Design the right side panel of a hanging outdoor drive cabinet, IP54. Heights are from the panel's lower edge, depths from mid-depth, rear positive.

- Front and rear walls: inner faces at ±298 mm. Their side returns lap over the panel's outside and end at ±270 mm.
- Floor: its 20 mm upturned rim lies against the inside.
- Roof: the panel hangs from it at a height of 822 mm, by three M6 screws at −150, 0 and 150 mm, 14 mm in from the outer face. Two such panels carry the cabinet, about 80 kg by estimate.
- Service opening: a rain collar, 440 × 708 mm clear with 17 mm corners, is centred at 410 mm.
- Outer cover: six standoffs, 8.7 mm in diameter, at ±245 mm and heights of 80, 410 and 740 mm.
- Control panel inside: three M6 studs at −245 mm, 125, 385 and 645 mm high.

400 a year, for −30 to +40 °C and driving rain.

This is a large, lightly loaded panel at 400 a year, so it is laser-cut from 2 mm DC01 and folded once. After welding, the housing is powder coated, with studs and standoffs masked.

The fold is a 25 mm flange along the top, turned inward to take the three roof screws. Half the cabinet's weight is 392 N, or 131 N at each screw. From the 10 mm screw head the load spreads at about 45° to some 36 mm of the fold, which gives 131 N × 13 mm / (36 × 2² / 6 mm³) = 71 MPa. That is about half of the 140 MPa at which DC01 may begin to yield.

The panel is 592 mm wide. That leaves 2 mm to the front and rear walls and a 26 mm lap under each return for the weld. The lower edge stays flat, since the floor's rim backs it.

The opening matches the collar's clear size, 440 × 708 mm with 17 mm corners, so no edge stands into it. Upright strips of 76 mm remain beside it. They hold the six 8.7 mm holes for the standoffs and the three 6 mm holes for the studs, all 25 mm from the opening's edge.

The part in build123d (millimetres):

```python
"""Right wall. The origin is in the middle of the opening, 410 mm above the lower edge, on the outer face; x points to the rear, y up and z outward."""

from math import acos, sin, tan
from build123d import *

PLATE_T = 15
LEG_L = 1560
BEAM_Z = LEG_L + 2 * PLATE_T
SHEET = 2
CAB_W = 740
CAB_Z = 745
CAB_D = 600
HANGER_Z, HANGER_GAP = BEAM_Z - PLATE_T, 4
ROOF_Z = HANGER_Z - HANGER_GAP
CAB_TOP = ROOF_Z - SHEET
ROOF_SPACER = (6.4, 10, 2)
WALL_TOP = CAB_TOP - ROOF_SPACER[2]
CAB_SCREWS_X, CAB_SCREWS_Y = (-354, 354), (-150, 0, 150)
DOOR_Z = 1155
OPENING_H = 708
OPENING_R = 17
SIDE_X = CAB_W / 2 - SHEET
SIDE_OPENING_W = 440
SIDE_SCREWS = [(i * 245, y) for i in (-1, 1) for y in (-330, 0, 330)]
CONTROL_STUD_Y, CONTROL_STUD_Z = -245, (870, 1130, 1390)
DOWN = (Align.CENTER, Align.CENTER, Align.MAX)


def outline(*corners, plane=Plane.XY):
    """A closed outline; a third number rounds that corner."""
    if sum(a[0] * b[1] - a[1] * b[0] for a, b in zip(corners, corners[1:] + corners[:1])) < 0:
        corners = corners[::-1]
    points, turns = [Vector(*c[:2]) for c in corners], []
    for corner, before, here, after in zip(corners, points[-1:] + points, points, points[1:] + points[:1]):
        if len(corner) == 2:
            turns.append([here])
            continue
        back, on = (before - here).normalized(), (after - here).normalized()
        half, radius = acos(back.dot(on)) / 2, corner[2]
        turns.append([here + back * radius / tan(half), here + (back + on).normalized() * (radius / sin(half) - radius), here + on * radius / tan(half)])
    edges = []
    for turn, following in zip(turns, turns[1:] + turns[:1]):
        if len(turn) == 3:
            edges.append(Edge.make_three_point_arc(*turn))
        if (turn[-1] - following[0]).length > 1e-6:
            edges.append(Edge.make_line(turn[-1], following[0]))
    return plane * Face(Wire(edges))


def rounded(width, height, radius, at=(0, 0), z=0):
    with BuildSketch(Plane.XY.offset(z)) as sketch:
        with Locations(at):
            RectangleRounded(width, height, radius)
    return sketch.sketch


def folded(thickness, radius, *path, plane=Plane.XZ):
    """The section of a sheet with square bends; the metal lies to the left of the path."""
    points = [Vector(*p) for p in path]
    lefts = [Vector(0, 0, 1).cross(b - a).normalized() for a, b in zip(points, points[1:])]
    near, far = [path[0]], [tuple(points[0] + lefts[0] * thickness)[:2]]
    for point, before, after in zip(points[1:], lefts, lefts[1:]):
        outside = before.cross(after).Z > 0
        near.append((point.X, point.Y, radius + thickness * outside))
        far.append((*tuple(point + (before + after) * thickness)[:2], radius + thickness * (not outside)))
    return outline(*near, path[-1], tuple(points[-1] + lefts[-1] * thickness)[:2], *far[::-1], plane=plane)


def facing(point, way):
    """A place whose z points that way, out of a face."""
    return Plane(point, z_dir=way).location


def drill(diameter, depth, *places):
    with Locations(*places):
        Cylinder(diameter / 2, depth, align=DOWN, mode=Mode.SUBTRACT)


PANEL_SPAN = (CAB_Z - DOOR_Z, WALL_TOP - DOOR_Z)
studs = CONTROL_STUD_Z

bottom, top = PANEL_SPAN
with BuildPart() as part:
    extrude(folded(SHEET, SHEET, (top, -25), (top, 0), (bottom, 0), plane=Plane.YZ), CAB_D / 2 - 2 * SHEET, both=True)
    extrude(rounded(SIDE_OPENING_W, OPENING_H, OPENING_R), -SHEET, mode=Mode.SUBTRACT)
    drill(8.7, SHEET, *SIDE_SCREWS)
    drill(6.6, SHEET, *[facing((y, top, CAB_SCREWS_X[1] - SIDE_X), (0, 1, 0)) for y in CAB_SCREWS_Y])
    for z in studs:
        drill(6, SHEET, (CONTROL_STUD_Y, z - DOOR_Z))

result = part.part
```
